Sunglasses temple, moving half of the hinge. The part turns on the pin, carries the temple arm and sets how far the temple opens.

Datum: pin axis, with the arm running straight back in the open position.

- Pin: 1.4 mm diameter.
- Fork: 3 mm wide with a slot 1.93 mm high, which ends 3.0 mm ahead of the axis; the fork is solid from there to 5.7 mm. When open, its centreline points 14.3 degrees outward of straight ahead. Its outer side, 1.5 mm from that centreline, may serve as the stop.
- Arm: on its inner side is a flat seat 5.75 mm outward of the axis, from 4.0 mm behind to 1.4 mm ahead, and 2.06 mm high.
- Swing: 89 degrees inward from open.
- Load: 2 N in any direction, 137 mm behind the axis.
- The hinge works by friction on the part's flat faces.
- Quantity: 60,000 a year.

One flat profile does all three jobs, so the part is blanked from hard nickel silver strip. The strip is 1.9 mm thick and rolled to within 0.01 mm, because the slot leaves only 0.03 mm.

The eye has a 1.5 mm radius, like the fork, and a 1.45 mm hole. From it the profile widens to a foot 5.4 mm long that fills the arm's seat and is brazed there.

A toe reaches forward outside the fork. It lies flat on the solid side between 3.0 and 4.5 mm ahead of the axis, where the 2 N load becomes 274 / 3.7 = 74 N, or 26 MPa. The hole is drilled in a jig that locates on the toe, since the distance between them sets the open angle.

The throat between eye and toe is cut back to 2.4 mm ahead of the axis. Its 0.5 mm corner radius reaches 2.9 mm, which still clears the slot's end by 0.1 mm. The neck left there is 4.1 mm wide; an upward load twists it with about 75 MPa of shear.

CAD program (FreeCAD, mm):

```python
"""Knuckle. The temple's hinge leaf: an eye, a toe that is the open stop, and a foot that is brazed in the arm's seat."""

from math import acos, asin, atan2, cos, degrees, pi, radians, sin, tan
import FreeCAD as App
import Part
from FreeCAD import Vector

BASE_R = 262
CENTRE = Vector(-BASE_R, 12, 5.5)
RIM_W = 2
BRAZE = 0.08  # between the rim and the flat faces that lie on it
HINGE_SCREW_CLEAR = 1.45
END_AT = (65.1, 20.2)
HINGE_W = 3
KNUCKLE_T = 1.9
KNUCKLE_FOOT, KNUCKLE_R, KNUCKLE_SEAT = (-3.5, 0.9), 0.5, 0.15  # a seat in the arm locates the foot for brazing
KNUCKLE_THROAT, KNUCKLE_TOE = 2.4, 4.3  # the open stop: the toe lies flat on the side of the hinge, ahead of the slot
SPLAY = 2.5
ARM_Y = 6.4
ARM_T = 1.6
Z = Vector(0, 0, 1)

# The hinge's turn from the temple, from the lens's sphere at the end piece
r = BASE_R - RIM_W / 2 - BRAZE
pitch = asin((END_AT[1] - CENTRE.z) / r)
yaw = asin((END_AT[0] - CENTRE.y) / r / cos(pitch))
turn = atan2(tan(yaw), cos(pitch)) + radians(SPLAY)

hinge = App.Rotation(Z, degrees(turn))
throat = hinge.multVec(Vector(KNUCKLE_THROAT, HINGE_W / 2, 0))
toe = hinge.multVec(Vector(KNUCKLE_TOE, HINGE_W / 2 + KNUCKLE_R, 0))
foot = ARM_Y - ARM_T / 2 + KNUCKLE_SEAT


def rim_point(centre, radius, angle):
    return centre + Vector(radius * cos(angle), radius * sin(angle), 0)


# The plan is a belt around four circles, counterclockwise from the eye
circles = [
    (Vector(0, 0, 0), HINGE_W / 2),
    (toe, KNUCKLE_R),
    (Vector(KNUCKLE_FOOT[1], foot - KNUCKLE_R, 0), KNUCKLE_R),
    (Vector(KNUCKLE_FOOT[0], foot - KNUCKLE_R, 0), KNUCKLE_R),
]
following = circles[1:] + circles[:1]

# Direction of the outward normal of each straight side
normals = []
for (a, ra), (b, rb) in zip(circles, following):
    d = b - a
    normals.append(atan2(d.y, d.x) - acos((ra - rb) / d.Length))

edges = []
for i, (centre, radius) in enumerate(circles):
    start, end = normals[i - 1], normals[i]
    middle = start + (end - start) % (2 * pi) / 2
    leave = rim_point(centre, radius, end)
    arc = Part.Arc(rim_point(centre, radius, start), rim_point(centre, radius, middle), leave)
    side = Part.LineSegment(leave, rim_point(*following[i], end))
    edges += [arc.toShape(), side.toShape()]

plan = Part.Face(Part.Wire(edges))
plan.translate(Vector(0, 0, -KNUCKLE_T / 2))

slot = Part.makeBox(
    HINGE_W, HINGE_W, 2 * KNUCKLE_T, Vector(KNUCKLE_THROAT, -HINGE_W / 2, -KNUCKLE_T)
)
slot.rotate(Vector(0, 0, 0), Z, degrees(turn))
knuckle = plan.extrude(Vector(0, 0, KNUCKLE_T)).cut(slot)

# The throat's inner corner and the corner below it
upright = [e for e in knuckle.Edges if abs(e.tangentAt(e.FirstParameter).z) > 0.99]
corners = sorted(upright, key=lambda e: (e.CenterOfMass - throat).Length)[:2]
knuckle = knuckle.makeFillet(KNUCKLE_R, corners)

hole = Part.makeCylinder(HINGE_SCREW_CLEAR / 2, 2 * KNUCKLE_T, Vector(0, 0, -KNUCKLE_T))
result = knuckle.cut(hole)
Part.show(result)
```
